- Sits between a robot's knee frame and the bar that the frame swings, and helps the frame's thin base carry the bar's torque.
- Knee frame: a U of 1.9 mm aluminium whose base is 28 mm wide along the bar and about 51 mm across, over its cheeks.
- Bar: 28.6 mm wide; its centreline lies 1.3 mm to one side of the base's middle.
- From a centre on the bar's centreline: four M2.5 screws at ±8 mm both ways, and two 2 mm spring pins at ±8 mm along the bar. The pins grip in frame and bar.
- Torque: 1.7 N m in walking, 5.5 N m when the servo stalls. It leaves through one cheek only, so it twists the base.
- Two a year.

The torque goes from the screws to one cheek by twisting the base. Alone, the 1.9 mm base would see 3 × 5,500 / (28 × 1.9²) = 163 MPa of shear at stall, above what 5052-H32 stands, about 110 MPa. A second layer is needed.

At 2.66 mm the plate would see 3 × 5,500 / (28 × 2.66²) = 83 MPa even if it took all the torque. It isn't joined to the cheek and can only press on the base, so its real share at stall is to be tested.

It is 28 mm along the bar, like the base, and 46 mm across, so it supports the base nearly out to the cheeks.

A flat piece with round holes is laser-cut from sheet. All six holes are 2.7 mm. The pins should pass freely and locate only the frame and the bar. A 2 mm spring pin is 2.3 to 2.4 mm across until it is pressed in, so where it stands out of the frame it would bind in a 2.2 mm hole by up to 0.2 mm. At 2.7 mm it has at least 0.3 mm to spare, so the pin holes need no jig and are laser-cut with the rest.

CAD program (OpenSCAD, mm):

```openscad
// Bar plate.

$fn = 96;

clear = 2.7;                    // clearance hole for a 2.5 mm screw
grid = 8;                       // from the centre to the rows of holes
square_points = [for (x = [-grid, grid], y = [-grid, grid]) [x, y]];
dowel_pair = [[0, -grid], [0, grid]];
plate_t = 2.66;
plate_width = 46;
plate_r = 1.5;
size = [plate_width, 28];
holes = concat(square_points, dowel_pair);      // a 2 mm spring pin is up to 2.4 across where it passes the plate
eps = 0.01;

module rounded_rectangle(size, r) {
    offset(r = r)
        square([size[0] - 2 * r, size[1] - 2 * r], center = true);
}

difference() {
    linear_extrude(height = plate_t)
        rounded_rectangle(size, plate_r);
    for (p = holes)
        translate([p[0], p[1], -eps])
            cylinder(d = clear, h = plate_t + 2 * eps);
}
```
